- Two of these carry the slides of a drawer in an aluminium sheet case, one on each side.
- Datum: the cart's axis at the upper face of the case's floor; x right, y to the rear. Right-hand side described.
- The slide, 35 mm high and 250 long, lies against x = 170 from y = -138 to 112. Its M4 screws are at y = -101 and 91, z = 36.5, driven from inside.
- The case's top is at z = 92, its back wall at y = 147. Near the back the side wall leaves room out to x = 178.
- The floor is fitted last, from below, with M3 screws.
- The drawer, 5 kg with its contents, comes out 250 mm.
- 600 a year.

The slide needs a flat, upright face that stays put, with threads that can be reached from one side only. A 6.35 mm plate of aluminium 5052-H32 gives M4 about nine turns without nuts and fits the 8 mm of room at the back.

The same thickness lets the lower edge take three M3 threads for the floor, 8 mm deep at y = -130, 0 and 125. Beside each thread 1.7 mm of metal remains.

The plate is 293 x 92 mm and reaches from 8 mm ahead of the slide to the back wall, and from floor to top. Two tongues, 24 mm long at y = ±80, rise 1.52 mm into slots in the top, so the rail stands in its place for welding. Laser cutting makes the whole outline; only the threads follow. The holes go right through, so one piece serves both sides.

The part in build123d (millimetres):

```python
"""Case rail. x = 0 is the face that the slide lies against, x = 170 in the brief; y and z are the brief's."""

import math
from build123d import *

THIN = 1.52
PLATE = 6.35
PITCH = {2: 0.4, 2.5: 0.45, 3: 0.5, 4: 0.7, 5: 0.8, 6: 1, 8: 1.25, 10: 1, 12: 1.75}  # M10 has the fine pitch
TENON = 24
COLUMN_D = 60
COLUMN_Y = 180
COLUMN_FRONT = COLUMN_Y - COLUMN_D / 2
STRIP_Y = COLUMN_FRONT - THIN
CASE_Z = 750
CASE_H = 95
SLIDE_Z = 788
SLIDE_Y = -138
RAIL_TENONS = (-80, 80)
RAIL_SCREWS = (-130, 0, 125)
RAIL_THREAD = 8
BALL_BEARING_SLIDE_CX = [37, 133, 229]  # screw holes of the cabinet rail, back from the front end
SLIDE_CASE_HOLES = BALL_BEARING_SLIDE_CX[::2]
UP = (0, 0, 1)
DOWN = (0, 0, -1)
RIGHT = (1, 0, 0)
CUT = Mode.SUBTRACT


def outline(*corners):
    """A face through corners (x, y), or (x, y, radius); (x, y, "via") is a point on an arc between its neighbours."""
    points = [Vector(c[0], c[1]) for c in corners]
    ends, edges, n = [], [], len(corners)
    for k, (p, corner) in enumerate(zip(points, corners)):
        ends.append((p, p))
        if len(corner) > 2 and corner[2] not in (0, "via"):
            u, v = (points[k - 1] - p).normalized(), (points[(k + 1) % n] - p).normalized()
            half, r = math.radians(u.get_angle(v)) / 2, corner[2]
            ends[k] = (p + u * (r / math.tan(half)), p + v * (r / math.tan(half)))
            edges.append(Edge.make_three_point_arc(ends[k][0], p + (u + v).normalized() * (r / math.sin(half) - r), ends[k][1]))
    for k, corner in enumerate(corners):
        start, end = ends[k][1], ends[(k + 1) % n][0]
        if corner[-1] == "via":
            edges.append(Edge.make_three_point_arc(ends[k - 1][1], start, end))
        elif corners[(k + 1) % n][-1] != "via" and (end - start).length > 1e-6:
            edges.append(Edge.make_line(start, end))
    face = Face(Wire.combine(edges)[0])
    return face if face.normal_at().Z > 0 else -face


def turned(*corners):
    """A solid of revolution about z through corners (r, z)."""
    return Solid.revolve(Plane.XZ * outline(*corners), 360, Axis.Z)


def tapped(d, depth):
    """A blind thread down from z = 0, with its core hole three pitches deeper."""
    core, floor = round(d - PITCH[d], 1) / 2, -depth - 3 * PITCH[d]
    return turned((0, 1), (d / 2, 1), (d / 2, -depth), (core, -depth), (core, floor), (0, floor - 0.6 * core))


def facing(point, way):
    """A place whose z points the given way, with its x level."""
    level = Vector(UP).cross(Vector(way))
    return Location(Plane(point, x_dir=level if level.length else RIGHT, z_dir=way))


front, back, high = SLIDE_Y - 8, STRIP_Y - THIN, CASE_H - 2 * THIN
with BuildPart() as rail:  # carries a slide
    with BuildSketch(Plane.YZ):
        add(outline((front, 0), (back, 0), (back, high), (front, high)))
        with Locations(*[(y, high) for y in RAIL_TENONS]):
            Rectangle(TENON, 2 * THIN)
        with Locations(*[(SLIDE_Y + y, SLIDE_Z - CASE_Z - THIN) for y in SLIDE_CASE_HOLES]):
            Circle(4 / 2, mode=CUT)
    extrude(amount=PLATE)
    with Locations(*[facing((PLATE / 2, y, 0), DOWN) for y in RAIL_SCREWS]):
        add(tapped(3, RAIL_THREAD), mode=CUT)

result = rail.part
```
